Each arm of a hired quadcopter ends under its motor, and there it meets walls and ground. The part wanted here protects the arm's tip and is also the landing foot. Datum: motor axis and arm underside, x outward.
- The arm is 6 mm thick. Its tip narrows from (10, ±16) to (32, ±5.5).
- On top stands a motor foot 28 mm across. The spinning motor housing, 35.6 mm across, begins 7 mm above the arm.
- Two of the motor's M3 screws come up through the arm at (6.7, ±6.7). They must stay tight, and their heads must not touch the ground.
- Ground: 12 mm below the arm.
- Flat landing: 57 N. Sideways knocks as well.
- It must come off with a hand key.
- 2,400 a year.

One soft piece can do both jobs, so bumper and foot are moulded together in TPU. At 2,400 a year the mould and its slide are well used.

The guard slides over the tip from outside. Its wall is about 3 mm thick at the nose and the sides. A lip 2 mm thick hooks over the arm's edge and stays 5 mm below the spinning housing.

The foot reaches down 12 mm and is hollow, with walls 1.5 mm thick at the ground. A landing of 57 N on about 120 mm2 gives 0.5 MPa, soft but not crushed. The screw heads sit up inside the hollow, clear of the ground.

Both motor screws also hold the guard. They pass through metal sleeves 2 mm long in 4.5 mm holes. Under each head lies a large steel washer, 9 mm across and 0.8 mm thick, which holds the floor up; the head alone, 5.5 mm across, would catch only 0.5 mm of TPU round the hole. The floor is moulded 2.3 mm thick, so it is squeezed by 0.3 mm before the sleeves take the force; the motor stays tight even if the TPU creeps.

The model, in FreeCAD:

```python
"""Arm guard. Origin on the motor's axis, in the arm's underside; x points outward. It slides over the arm's tip."""

import math
import FreeCAD as App
import Part
from FreeCAD import Vector

DECK_Z = 9
DECK_T = 3
ARM_T = 6
ARM_Z = DECK_Z + DECK_T
MOTOR_CIRCLE = 19
FOOT_PATTERN = MOTOR_CIRCLE / math.sqrt(2)
HALF_FOOT = FOOT_PATTERN / 2
ARM_TIP = [(10, 16, 2), (32, 5.5, 2)]  # from the motor's axis, outward and across
GUARD_FLOOR, GUARD_SQUEEZE, GUARD_LIP, LIP_W = 2, 0.3, 2, 2.5  # the floor as the screws squeeze it; the lip hooks over the plate's edge
SEAT_DRAFT = 0.01  # per millimetre
BUSH_D = 4.5  # metal sleeves carry the screws' force through the guard's floor


def outline(corners):
    """A wire from corners (x, y) or (x, y, radius)."""
    points, bends = [Vector(c[0], c[1], 0) for c in corners], []
    for k, corner in enumerate(corners):
        p, r = points[k], corner[2] if len(corner) > 2 else 0
        a, b = (points[k - 1] - p).normalize(), (points[(k + 1) % len(points)] - p).normalize()
        half = a.getAngle(b) / 2
        bends.append((p + a * (r / math.tan(half)), p + (a + b).normalize() * (r / math.sin(half) - r), p + b * (r / math.tan(half))) if r else (p, None, p))
    edges = []
    for before, (start, middle, end) in zip([bends[-1], *bends], bends):
        edges.append(Part.LineSegment(before[2], start).toShape())
        if middle is not None:
            edges.append(Part.Arc(start, middle, end).toShape())
    return Part.Wire(edges)


def both_edges(half):
    return [*half, *[(x, -y, *rest) for x, y, *rest in reversed(half)]]


def storey(corners, z):
    return outline(corners).translated(Vector(0, 0, z))


def plate_seat(rows, thick):
    """The room for a plate's end between floor and lip, through rows (place along x, half width) from its tip. At the tip it is just as high as the plate is thick; from there it has draft."""
    tip = rows[0][0]
    sections = []
    for at, half in rows:
        height = thick + SEAT_DRAFT * abs(at - tip)
        sections.append(Part.makePolygon([Vector(at, half, 0), Vector(at, half, height), Vector(at, -half, height), Vector(at, -half, 0), Vector(at, half, 0)]))
    return Part.makeLoft(sections, True, True)


def arm_seat():
    (x0, y0, _), (x1, y1, _) = ARM_TIP
    return plate_seat([(x, y1 + 0.1 + (x1 - x) * (y0 - y1) / (x1 - x0)) for x in (x1 + 0.1, -20)], ARM_T)


def rim(grow):
    return both_edges([(11 - grow / 20, 18 + grow), (34.2 + grow, 6.9 + grow * 0.7, 4 + grow)])


def foot(grow, nose):
    return both_edges([(-0.3 - grow, 13.6 + grow, 5 + grow), (12.2 + grow / 2, 13.6 + grow, 6 + grow), (nose, 5.6 + grow / 2, 4 + grow)])


def opening(grow):
    (x0, y0, _), (x1, y1, _) = ARM_TIP
    return both_edges([(x0 - LIP_W, y0 - 0.6 * LIP_W + grow), (x1 - LIP_W + grow, y1 - 0.6 * LIP_W + grow, 2)])


top, floor = ARM_T + GUARD_LIP, -GUARD_FLOOR - GUARD_SQUEEZE

guard = Part.makeLoft([storey(rim(0.8), 0), storey(rim(0.65), top - 1.5), storey(rim(-0.5), top)], True, True)
guard = guard.fuse(Part.makeLoft([storey(rim(-1.5), floor), storey(rim(0.8), 0)], True, True)).removeSplitter()
guard = guard.fuse(Part.makeLoft([storey(foot(-0.3, 21), -ARM_Z), storey(foot(0.7, 24.5), 0)], True, True)).removeSplitter()
guard = guard.cut(arm_seat())
guard = guard.cut(Part.makeLoft([storey(opening(0), ARM_T), storey(opening(0.4), top)], True, True))
guard = guard.cut(Part.makeLoft([storey(foot(-1.8, 19.5), -ARM_Z), storey(foot(-2, 19.3), floor)], True, True))
for y in (HALF_FOOT, -HALF_FOOT):
    guard = guard.cut(Part.makeCylinder(BUSH_D / 2, -floor, Vector(HALF_FOOT, y, floor)))

result = guard.removeSplitter()
Part.show(result)
```
